Fourteen joints of the rover use the same sealed drive, and this is its fixed core, 28 a year. Datum: its mounting face; distances run along the axis into the drive.

- Mount: 30 mm bore, four M4 screws on a 38 mm circle reaching 10 mm in, and a 4 mm dowel at 19 mm radius.
- Gearmotor: 26 mm across, entering from the mount. Face at 22 mm, 13 mm pilot, three M3 threads on a 20 mm circle.
- Strain wave ring: seat at 35 mm, 50 mm outside, 38 mm pilot 2 mm long, eight M3 screws on a 44 mm circle reaching 6 mm in.
- The turning hub rides on two 6810 bearings (50 x 65 x 7), from 12 to 19 and from 27 to 34 mm. A 45 mm lip seal runs at 6 to 10 mm.

A wheel's weight alone tilts it with up to 25 N m, and the peak torque is 30 N m.

The reducer only runs well if its ring is true to the bearings. Both bearing seats and the ring's recess are therefore turned in one chucking, from 6061-T6; the seal's land and the pilot follow.

The 25 N m of tilt acts on bearings 15 mm apart, about 1,650 N on each. The seats are 50.01 mm for a light press, and a 54 mm collar between them gives both inner rings a shoulder. The seal runs on a 45 mm land ahead of them.

Inside, the 27 mm bore takes the motor up to a 4 mm web, which it is screwed to from the reducer's side. Beyond the web the bore opens to 34 and then 38 mm for the ring's pilot.

A 4 mm dowel is pressed into the mounting face. If it took the whole 30 N m alone, it would see 1.6 kN, or 126 MPa in shear, so the drive does not depend on its four M4 screws' friction.

The model, in build123d:

```python
"""Drive sleeve."""

import math
from build123d import *

X = Vector(1, 0, 0)
Z = Vector(0, 0, 1)
STANDING = (Align.CENTER, Align.CENTER, Align.MIN)
PITCH = {2.5: 0.45, 3: 0.5, 4: 0.7, 5: 0.8, 6: 1.0}  # ISO coarse threads
CLEAR = {2.5: 2.9, 3: 3.4, 4: 4.5, 5: 5.5, 6: 6.6}  # ISO 273 clearance holes
LEAD = 0.5  # lead-in chamfer
PLAY = 0.04  # off a machined pilot
TIGHT = 0.01  # over size on a pressed bearing seat (k5), under size on a sliding one


def sind(a):
    return math.sin(math.radians(a))


def cosd(a):
    return math.cos(math.radians(a))


def polar(r, a, z=0):
    return Vector(r * cosd(a), r * sind(a), z)


def circle_of(d, count, z=0, start=0):
    return [polar(d / 2, start + 360 * k / count, z) for k in range(count)]


MOTOR_FACE = 22
MOTOR_PILOT = 13
MOTOR_PCD = 20
SLEEVE_D, SLEEVE_BORE, SLEEVE_PILOT, SLEEVE_PCD, SLEEVE_WEB = 45, 27, 30, 38, 4
RACE_BORE = 50
RACE_W = 7
RACE_AT = (12, 27)
RACE_INNER_SHOULDER = 54
SPLINE_AT = 35
SPLINE_PILOT = 38
SPLINE_PCD = 44
SLEEVE_SCREWS = circle_of(SLEEVE_PCD, 4, 0, 45)
MOTOR_SCREWS = circle_of(MOTOR_PCD, 3, MOTOR_FACE)
SPLINE_SCREWS = circle_of(SPLINE_PCD, 8, SPLINE_AT, 22.5)
DOWEL_D, DOWEL_SLIP, DOWEL_IN, DOWEL_OUT = 4, 4.05, 6, 4  # clocks a flange and carries its torque, pressed into one side and a slip fit in the other
SLEEVE_DOWEL = X * (SLEEVE_PCD / 2)


def outline(corners, plane=Plane.XY):
    """A sketch through corners (u, v), or (u, v, radius) where one is rounded."""
    with BuildSketch(plane) as sketch:
        Polygon(*[c[:2] for c in corners], align=None)
        for u, v, radius in (c for c in corners if len(c) > 2):
            fillet(sketch.vertices().sort_by_distance((u, v, 0))[0], radius)
    return sketch.sketch


def half(corners):
    """Half the section of a round piece through corners (diameter, z), or (diameter, z, chamfer)."""
    points = [Vector(c[0] / 2, c[1]) for c in corners]
    broken = []
    for k, (point, corner) in enumerate(zip(points, corners)):
        neighbours = (points[k - 1], points[(k + 1) % len(points)])
        broken += [point + (n - point).normalized() * corner[2] for n in neighbours] if len(corner) > 2 else [point]
    return outline([(p.X, p.Y) for p in broken], Plane.XZ)


def post(spots, way, d, length, mode=Mode.ADD):
    with Locations(*[Plane(Vector(s), z_dir=way) for s in spots]):
        Cylinder(d / 2, length, align=STANDING, mode=mode)


def drill(spots, way, d, depth):
    post(spots, way, d, depth, Mode.SUBTRACT)


def funnel(spots, way, mouth, d):
    with Locations(*[Plane(Vector(s), z_dir=way) for s in spots]):
        Cone(mouth / 2, d / 2, (mouth - d) / 2, align=STANDING, mode=Mode.SUBTRACT)


def tap(spots, way, m, reach):
    """Blind threads for screws that reach so far in."""
    thread = math.ceil(2 * (reach + 1.5 * PITCH[m]) + 0.2) / 2
    drill(spots, way, m, thread)
    drill(spots, way, m - PITCH[m], thread + 2 * PITCH[m])


def dowel_hole(spots, way, reach=DOWEL_OUT, d=DOWEL_SLIP):
    """Reamed, for a dowel that reaches so far in."""
    drill(spots, way, d, reach + 1.5)
    funnel(spots, way, DOWEL_D + 0.6, d)


def reducer_seat(level):
    """The corners of the recess that takes circular spline and gearmotor; level turns a place on the cartridge's axis into the piece's z."""
    web = MOTOR_FACE + SLEEVE_WEB
    return [(SPLINE_PILOT, level(SPLINE_AT), LEAD), (SPLINE_PILOT, level(SPLINE_AT - 2.5)), (34, level(SPLINE_AT - 2.5)), (34, level(web)),
            (MOTOR_PILOT, level(web)), (MOTOR_PILOT, level(MOTOR_FACE), LEAD)]


race, rear, front = RACE_BORE + TIGHT, RACE_AT[0] + RACE_W, RACE_AT[1]
with BuildPart() as sleeve:
    revolve(half([(SLEEVE_BORE, -2), (SLEEVE_PILOT - PLAY, -2, LEAD), (SLEEVE_PILOT - PLAY, 0), (SLEEVE_D, 0, LEAD), (SLEEVE_D, RACE_AT[0] - 1),
                  (race, RACE_AT[0] - 1, LEAD), (race, rear), (RACE_INNER_SHOULDER, rear), (RACE_INNER_SHOULDER, front), (race, front),
                  (race, SPLINE_AT, LEAD), *reducer_seat(lambda z: z), (SLEEVE_BORE, MOTOR_FACE)]), Axis.Z)
    tap(SLEEVE_SCREWS, Z, 4, 10)
    dowel_hole([SLEEVE_DOWEL], Z, DOWEL_IN, DOWEL_D)
    tap(SPLINE_SCREWS, -Z, 3, 6)
    drill(MOTOR_SCREWS, Z, CLEAR[3], SLEEVE_WEB)

result = sleeve.part
```
